The window over a toy robot's face hides two 10 mm lamps until they light, 54 mm apart on its centre line. It lies in a rounded opening, 82.2 × 58.2 mm at its seat and 83.4 × 59.4 mm at the front edge, which stands 4.7 mm ahead of the seat. The lamps' tips stand 0.7 mm ahead of the seat. Behind the seat, at mid-height on each side, is a passage 10.4 mm high and 2.1 mm wide with a catch on its outer wall; the catches' inner faces are 80.1 mm apart and their rear faces 6.3 mm behind the seat. A channel 2.4 mm high and 0.9 mm deep runs through the middle of each catch, for a repair blade. It must go in from the front without visible screws, come out again with a thin blade for repair, and bear a child's 70 N push and a 0.9 m drop. Production is 200,000 a year.

Polycarbonate is clear, tough in a drop and elastic enough for snap hooks, and a smoked tint hides the lamps. It is injection moulded in a polished cavity.

The plate is 1.6 mm thick and domed by 1.2 mm across its width, which stiffens it against the push. At its centre it stays 1.5 mm behind the opening's front edge, so a flat floor touches the frame first. Its hollow back clears the lamps' tips by 0.4 mm. A 70 N push at the centre bends it further than that, so the lamps and their board must take part of the load. The outline is 81.8 × 57.8 mm and leaves 0.2 mm all round at the seat.

Each hook is about 9.5 mm wide and 1.15 to 1.25 mm thick, with a 0.8 mm barb and a sloped nose. Snapping in bends it 0.8 mm over 6.6 mm: 1.5 × 1.2 × 0.8 / 6.6² = 3.3 % strain, acceptable for a joint that is rarely opened. There is 0.25 mm of play behind the catch.

A slot in the plate's edge over each hook lets a blade of the mould form the barb, so no slide is needed.

The part in CadQuery (millimetres):

```python
"""Faceplate. The face looks to -y and z points up. The origin lies on the floor under the middle of the robot's axle,
so the opening's seat is at y = -23.3 and the hooks' mid-height at z = 97.5."""

import math
import cadquery as cq

DRAFT = 0.6                                    # degrees, on bosses and ribs
SLOPE = math.tan(math.radians(DRAFT))
SIDES = (1, -1)                                # the robot's left, and its right
HEAD_RING = [(0.26, -1), (0.72, -0.96), (0.92, -0.8), (1.005, -0.36), (1, 0.18), (0.925, 0.8), (0.75, 0.955), (0.28, 1)]
HEAD_ROWS = [                                  # y, half width, bottom, top
    (-24, 44.6, 64.8, 130), (2, 44, 65.3, 129.2), (21, 43, 65.8, 127.4), (31, 42.2, 66.2, 125.2), (41, 39.8, 67.4, 120.7),
    (47.5, 35.5, 70, 114.5), (51.5, 28.5, 74.5, 107), (54, 18, 81, 100), (55.1, 6, 87.5, 93.5)]
FACE_Y = -28
BEZEL_IN = [(FACE_Y - 1, 2.3), (FACE_Y, 2.9), (-27.3, 3.3), (-22.5, 3.5)]
BULKHEAD_Y = BEZEL_IN[-1][0]
FACE_INSET, FACE_T, FACE_CROWN = 3.7, 1.6, 1.6
MASK_T = 0.8
HOOK_X, HOOK_W, HOOK_T, HOOK_BARB, HOOK_Y, HOOK_PLAY = 40, 10, 1.1, 0.8, -17, 0.25
EYE_Z = 97.5


def rib(xs, ys, zs):
    """A box that holds its size at the first y, drafted towards -y to the second."""
    width, height = abs(xs[1] - xs[0]), abs(zs[1] - zs[0])
    depth = ys[0] - ys[1]
    more = 2 * SLOPE * depth
    return (
        cq.Workplane("XZ", origin=(sum(xs) / 2, ys[0], sum(zs) / 2))
        .rect(width, height)
        .workplane(offset=depth)
        .rect(width + more, height + more)
        .loft(ruled=True)
    )


def curve(corners):
    """The smooth curve (a uniform cubic B-spline) that a polygon guides."""
    p, spans = corners, len(corners) - 3
    points = [
        p[0],
        p[1] * (1 / 4) + p[2] * (7 / 12) + p[3] * (1 / 6),
        *[(p[k] + p[k + 1] * 4 + p[k + 2]) * (1 / 6) for k in range(2, spans - 1)],
        p[-4] * (1 / 6) + p[-3] * (7 / 12) + p[-2] * (1 / 4),
        p[-1],
    ]
    tangents = [(p[1] - p[0]) * (3 * spans), (p[-1] - p[-2]) * (3 * spans)]
    return cq.Edge.makeSpline(points, tangents=tangents, parameters=[k / spans for k in range(spans + 1)], scale=False)


def face_outline(y, inset):
    _, half, bottom, top = HEAD_ROWS[0]
    half, bottom, top = half - inset, bottom + inset, top - inset
    ring = HEAD_RING + [(-u, v) for u, v in HEAD_RING[::-1]]
    corners = [cq.Vector(half * u, y, (bottom + top) / 2 + (top - bottom) / 2 * v) for u, v in ring]
    start = (corners[0] + corners[-1]) * 0.5
    return cq.Wire.assembleEdges([curve([start, *corners, start])])


def face_loft(rows):
    return cq.Workplane(obj=cq.Solid.makeLoft([face_outline(*row) for row in rows], True))


def face_dome(depth=0.0):
    """The ball of which the faceplate is a part."""
    radius = 47 ** 2 / (2 * FACE_CROWN)
    apex = BULKHEAD_Y - MASK_T - FACE_T - FACE_CROWN + depth

    def on_ball(x):
        return (x, apex + radius - math.sqrt(radius ** 2 - x ** 2))

    return (
        cq.Workplane("XY")
        .moveTo(0, apex)
        .threePointArc(on_ball(27.5), on_ball(55))
        .lineTo(55, 0)
        .lineTo(0, 0)
        .close()
        .revolve(360, (0, 0), (0, 1))
        .translate((0, 0, EYE_Z))
    )


def hook_notch(side):
    """The slot in the faceplate's edge, over one of its hooks."""
    ys, half = (HOOK_Y + HOOK_PLAY, FACE_Y - 12), HOOK_W / 2
    flared = half + (ys[0] - ys[1]) * math.tan(math.radians(3))
    wedge = (
        cq.Workplane("YZ")
        .polyline([(ys[0], EYE_Z - half), (ys[0], EYE_Z + half), (ys[1], EYE_Z + flared), (ys[1], EYE_Z - flared)])
        .close()
        .extrude(50, both=True)
    )
    return wedge.intersect(rib((side * HOOK_X, side * 60), ys, (EYE_Z - HOOK_W, EYE_Z + HOOK_W)))


def make_faceplate():
    back_y = BULKHEAD_Y - MASK_T
    plate = face_loft([(FACE_Y - 1, FACE_INSET + 0.1), (back_y, FACE_INSET)]).intersect(face_dome())
    hollow = face_dome(FACE_T).intersect(face_loft([(FACE_Y, FACE_INSET + 1.4), (back_y + 1, FACE_INSET + 1.3)]))
    plate = plate.cut(hollow)
    hooks = (                                  # hooks with a lead-in of 25 degrees
        cq.Workplane("XY", origin=(0, 0, EYE_Z - HOOK_W / 2))
        .polyline([
            (HOOK_X - HOOK_T - 0.25, back_y - 1.5), (HOOK_X + HOOK_BARB, back_y - 1.5), (HOOK_X + HOOK_BARB, HOOK_Y + 0.7),
            (HOOK_X - 0.2, HOOK_Y + 2.8), (HOOK_X - HOOK_T, HOOK_Y + 2.8)])
        .close()
        .extrude(HOOK_W)
        .mirror("YZ", union=True)
        .intersect(rib((-50, 50), (HOOK_Y + 4, FACE_Y), (EYE_Z - HOOK_W / 2 + 0.3, EYE_Z + HOOK_W / 2 - 0.3)))
    )
    plate = plate.union(hooks)
    for side in SIDES:
        plate = plate.cut(hook_notch(side))
    return plate


result = make_faceplate()
```
